Close the lower end of an air cylinder whose body bolts flat onto a robot's adapter plate. The adapter's face is the datum, and nothing may touch it, even under pressure.

The body can take a recess 4 mm deep, whose floor meets the cylinder's mouth, 57 mm across. Six M3 threads wait in that floor, on a 67 mm circle at 30°, 90° and so on. Three 5.5 mm bolt holes at 60°, 180° and 300°, on a 71 mm circle, must stay outside the recess. A 58x1.5 ring makes the seal.

Pressure reaches 7 bar and comes and goes ten million times. At the end of each empty closing stroke the piston lands on the part with up to 1,520 N, through a 34 mm hub. Quantity: 600 a year.

A plain disc wide enough for the screws would run into the bolt holes, which begin 32.75 mm from the axis. So I use a 63 mm disc with six ears of 4.3 mm radius that pass between the bolts. It is milled from 7075-T6, sealing side and outline first, then turned over and countersunk.

At 3.8 mm thick it sits 0.2 mm above the adapter's face, which leaves room to bulge, but only just. Taken as a plain disc held at the screw circle, it bulges about 0.15 mm at 7 bar, and the groove adds a little. With the usual ±0.1 mm on both cover and recess, the gap could shrink to nothing and the cover would press on the adapter. So my drawing holds the cover to 3.7 to 3.8 mm, and I ask the body's designer to hold the recess to 4.0 to 4.1 mm. With both, the gap is never under 0.2 mm. The model below has the cover at its thickest. Air pushes with 0.7 x π/4 x 61² = 2,050 N, or 340 N on each M3 screw.

The seal groove is 3.2 mm wide and 1.15 mm deep, and its outer wall at 61 mm backs the ring against the pressure. The plate flexes there at every stroke, with 2.65 mm of metal left, so both roots get a 1 mm radius instead of sharp corners. The countersinks are 7 mm across and take the M3 heads below the face.

The model, in CadQuery:

```python
"""Bottom cover. z = 0 is its outer face, 0.2 mm above the adapter's face; the sealing side is up, at z = 3.8."""

import math
import cadquery as cq

SEAM_CHAMFER = 0.2
CLEARANCE = {3: 3.4, 6: 6.6}
COVER_SEAL, COVER_GROOVE_W, COVER_GROOVE_DEPTH = (58, 1.5), 3.2, 1.15  # the ring lies against the outer wall
COVER_GROOVE_R = 1  # the groove's roots are round, as the cover flexes there at every stroke
COVER_GROOVE_D = COVER_SEAL[0] + 2 * COVER_SEAL[1]
COVER_D = 63
COVER_T = 3.8  # the upper limit, 3.7 the lower: the cover needs its gap to bulge into
EAR_R = 4.3
EAR_BLEND = 5
COVER_SCREWS = 6
COVER_SCREW = 3
COVER_PCD = 67
COVER_SINK = 7
COVER_TURN = 180 / COVER_SCREWS


def polar(radius, angle):
    return radius * math.cos(math.radians(angle)), radius * math.sin(math.radians(angle))


def circle_of(pcd, count, start=0):
    return [polar(pcd / 2, start + k * 360 / count) for k in range(count)]


COVER_SCREWS_AT = circle_of(COVER_PCD, COVER_SCREWS, COVER_TURN)


def cover_outline():
    disc_r, ear_at = COVER_D / 2, COVER_PCD / 2
    blend_at = disc_r + EAR_BLEND  # radius on which the blends' centres lie
    # angle between an ear and the centres of its blends
    spread = math.degrees(
        math.acos((blend_at**2 + ear_at**2 - (EAR_R + EAR_BLEND) ** 2) / (2 * blend_at * ear_at))
    )
    share = EAR_R / (EAR_R + EAR_BLEND)

    def ear_end(ear, angle):
        blend = polar(blend_at, angle)
        return tuple(e + (b - e) * share for e, b in zip(ear, blend))

    outline = cq.Workplane("XY").moveTo(*polar(disc_r, spread - COVER_TURN))
    for k, ear in enumerate(COVER_SCREWS_AT):
        angle = COVER_TURN + k * 360 / COVER_SCREWS
        outline = (
            outline.threePointArc(polar(disc_r, angle - COVER_TURN), polar(disc_r, angle - spread))
            .tangentArcPoint(ear_end(ear, angle - spread), relative=False)
            .threePointArc(polar(ear_at + EAR_R, angle), ear_end(ear, angle + spread))
            .tangentArcPoint(polar(disc_r, angle + spread), relative=False)
        )
    return outline.close()


cover = cover_outline().extrude(COVER_T).faces("|Z").edges().chamfer(SEAM_CHAMFER)

groove = (
    cq.Workplane("XY", origin=(0, 0, COVER_T))
    .circle(COVER_GROOVE_D / 2)
    .circle(COVER_GROOVE_D / 2 - COVER_GROOVE_W)
    .extrude(-COVER_GROOVE_DEPTH)
    .faces("<Z")
    .edges()
    .fillet(COVER_GROOVE_R)
)
cover = cover.cut(groove)

result = (
    cover.faces("<Z")
    .workplane(origin=(0, 0, 0))
    .pushPoints(COVER_SCREWS_AT)
    .cskHole(CLEARANCE[COVER_SCREW], COVER_SINK, 90)
)
```
